Fifty-six magnets are glued round a motor's rotor, and we want a second means of holding them if a bond fails. They form a ring of 65.3 mm outside diameter, 2.05 mm thick and 13.5 mm long, weighing about 40 g, with 0.2 mm chamfers at the outer end edges. The stator's steel bore is 66 mm and attracts the magnets, and at least 0.3 mm of radius must stay free for running. Speed reaches 3,000 rpm and the magnets about 80 C. The field outside them alternates quickly, so whatever goes round them should not conduct. It carries no torque. Plan for 10,000 a year.

Between magnets and bore there is 0.35 mm of radius, and 0.3 of it is spoken for. The retainer can be just 0.05 mm thick.

A metal sleeve would carry eddy currents, so I use glass roving in epoxy, wound wet onto the magnets and cured. It is a single layer without overlap, since one crossing would double the thickness and take a sixth of the running gap.

That is strong enough for the speed. At 3,000 rpm, 40 g at a radius of 31.6 mm puts 20 N of hoop tension in the band. Its section is 0.05 x 13.1 = 0.66 mm², so the stress is about 30 MPa, low for glass fibre along its length. Holding a loose magnet against the stator's pull is still to be tested.

The band is 13.1 mm long and stops where the magnets' chamfers begin, so no fibre lies over an edge or hangs unsupported.

The part in FreeCAD (millimetres):

```python
"""Rotor band."""

import FreeCAD as App
import Part
from FreeCAD import Vector

ROTOR_LENGTH = 13.5
MAGNET_D = 65.3
MAGNET_CHAMFER, BAND = 0.2, 0.05

length = ROTOR_LENGTH - 2 * MAGNET_CHAMFER
base = Vector(0, 0, -length / 2)

outer = Part.makeCylinder(MAGNET_D / 2 + BAND, length, base)
inner = Part.makeCylinder(MAGNET_D / 2, length, base)
band = outer.cut(inner)

result = band
Part.show(result)
```
